This is the retaining piece for a small push button in an arm lock. It goes on from below after the button is in its cap, stops the button from coming out, and passes the push on to the lock pin.

Take the locked pin's flat tip as zero, up positive. The piece rests on that tip. It works in a bore whose roof is at 2.4 mm. The bore's top 1 mm is 4.4 mm wide, and it widens below that; the roof has a 2.7 mm hole for the button's stem. Wear may let the pin rise 1.4 mm, and the piece must not meet the roof before then. It also travels 2 mm down. The bore only widens that way, but it ends at the cap's underside, at -1.7 mm, so the piece then stands 0.3 mm out of it. While the arm is folded the button can hang there, and the returning pin, which slides along the underside and has a 0.2 mm chamfer round its tip, meets the piece from the side. The button's lower end is a stub of 2.02 mm diameter below a 2.6 mm shoulder; its length will follow your height.

The pin's spring pushes with 3 to 6.3 N. The button will be picked at by fingernails. Wet and dirty outdoors; 800 a year.

The height follows from the room: 2.4 mm to the roof less 1.4 mm of rise leaves 1 mm. There is no space for a clip or thread in that, so it is a plain ring pressed on the stub, with a 2 mm bore and 0.02 mm of interference.

The outside is 4.3 mm. That leaves 0.05 mm a side in the narrow top of the bore and overlaps the 2.7 mm hole by 0.8 mm all round, so the button cannot be pulled through. The lower edge has a 0.2 mm chamfer. With the pin's own that makes 0.4 mm of slope for the 0.3 mm that stands out of the bore, so the returning pin rides under the edge and does not butt against it.

It is turned and parted off from stainless 303 bar. The steel resists wet and dirt, and does not wear under the pin as aluminium would. Tumbling removes the burr that would otherwise scrape the bore.

The model, in CadQuery:

```python
"""Lock collar. Heights are from the arm's centre line: the locked pin's tip, the brief's zero, is at z = 9.7."""

import cadquery as cq

LOCK_TOP = 9.7
LOCK_LEAD = 0.2
SEAT_BORE = 4.4
COLLAR_BORE = 2
COLLAR_H = 1

r, top = (SEAT_BORE - 0.1) / 2, LOCK_TOP + COLLAR_H

# keeps the button in the cap
collar = (
    cq.Workplane("XZ")
    .polyline([
        (COLLAR_BORE / 2, LOCK_TOP),
        (r - LOCK_LEAD, LOCK_TOP),
        (r, LOCK_TOP + LOCK_LEAD),
        (r, top),
        (COLLAR_BORE / 2, top),
    ])
    .close()
    .revolve(360, (0, 0, 0), (0, 1, 0))
)

result = collar
```
